- Holds the open side of a robot's tower frame to width and carries the rear cover. Three per robot, 450 a year.
- Datum: inner face of the rear cover, on the tower's centre; depths forward, mm.
- The frame's two sides are 198 apart. Each has a hole for an M4 countersunk screw at depth 16.
- The cover has M4 screws at 62 either side of the centre.
- A lifting clamp, 90 in diameter, passes through vertically with its axis at depth 57.
- A cable bundle of 7 mm runs down the cover's inside, 44 to one side.
- People push on the cover with up to 120 N.

The clamp passes 12 mm from the cover, so a straight bar would be either too thin or in the way. I mill a 12 mm plate, 28 mm deep, with an arc of 47 mm radius cut from its front. That leaves 2 mm round the clamp and a 10 mm neck in the middle.

The neck is strong enough. 60 N at each cover screw, 37 mm from the frame's side, gives 2.2 N m, or 11 MPa over 200 mm³. The thinnest place is beside the cable notch, where 8.4 mm is left between its corner and the arc. There it is 16 MPa over 140 mm³, still little for aluminium 6061-T6, which yields at 240 MPa.

The length is 197.7 mm, slightly under the frame, so the screws draw the sides in tight. All four M4 threads are blind holes in the plate's edges, which 12 mm of thickness allows. A notch 16 mm wide and 16 mm deep lets the cables by.

The part in CadQuery (millimetres):

```python
"""Cross tie. The rear cover's inner face lies at y = 42, the tower's centre at x = 0, and forward is -y."""

import cadquery as cq

FRONT = (0, -1, 0)
SIDES = (1, -1)  # the robot faces -y, so its left is +x
PITCH = {3: 0.5, 4: 0.7, 5: 0.8, 6: 1, 8: 1.25}  # ISO 261 coarse
CORE = {3: 2.5, 4: 3.3, 5: 4.2, 6: 5, 8: 6.8}

WALL = 3
TOWER_BACK = 45
BEACON_AT = (44, 1700)
COLLAR_D = 90
SPINE_W = 206
SPINE_T = 4
FLANGE_X = SPINE_W / 2 - SPINE_T
FRAME_BACK = TOWER_BACK - WALL
FRAME_X = FLANGE_X - 0.15
TIE_T = 12
TIE_FRONT = 14
TIE_BOLT_Y = 26
SHELL_BOLT_X = 62
POLE_Y = -15


def drilled_size(d, depth):
    """Diameter and depth that the drill leaves: under a blind thread it goes three pitches further."""
    return CORE[d], depth + 3 * PITCH[d]


def cutter(d, depth, above=2):
    """The room that a blind threaded hole takes."""
    core, drilled = drilled_size(d, depth)
    outline = [
        (0, -above),
        (d / 2, -above),
        (d / 2, depth),
        (core / 2, depth),
        (core / 2, drilled),
        (0, drilled + 0.3 * core),
    ]
    return cq.Workplane("XZ").polyline(outline).close().revolve(360, (0, 0, 0), (0, 1, 0))


def facing(at, way):
    """A place whose z points that way."""
    return cq.Location(cq.Plane(origin=at, normal=way))


def frame_holes(side_ys, z):
    """Threads in the edges of the tie, for the frame's sides and the rear cover."""
    return (
        [((side * SHELL_BOLT_X, FRAME_BACK, z), FRONT) for side in SIDES]
        + [((side * FRAME_X, y, z), (-side, 0, 0)) for side in SIDES for y in side_ys]
    )


TIE_HOLES = frame_holes([TIE_BOLT_Y], TIE_T / 2)

tie = (
    cq.Workplane("XY")
    .center(0, (TIE_FRONT + FRAME_BACK) / 2)
    .rect(2 * FRAME_X, FRAME_BACK - TIE_FRONT)
    .extrude(TIE_T)
)
# the lifting clamp passes here
tie = tie.cut(cq.Workplane("XY").center(0, POLE_Y).circle(COLLAR_D / 2 + 2).extrude(TIE_T))
# and the rear cover's cables here
tie = tie.cut(cq.Workplane("XY").center(BEACON_AT[0], FRAME_BACK).rect(16, 32).extrude(TIE_T))
tie = tie.edges("|Z").fillet(2)

thread = cutter(4, 10).val()
for at, way in TIE_HOLES:
    tie = tie.cut(cq.Workplane(obj=thread.moved(facing(at, way))))

result = tie
```
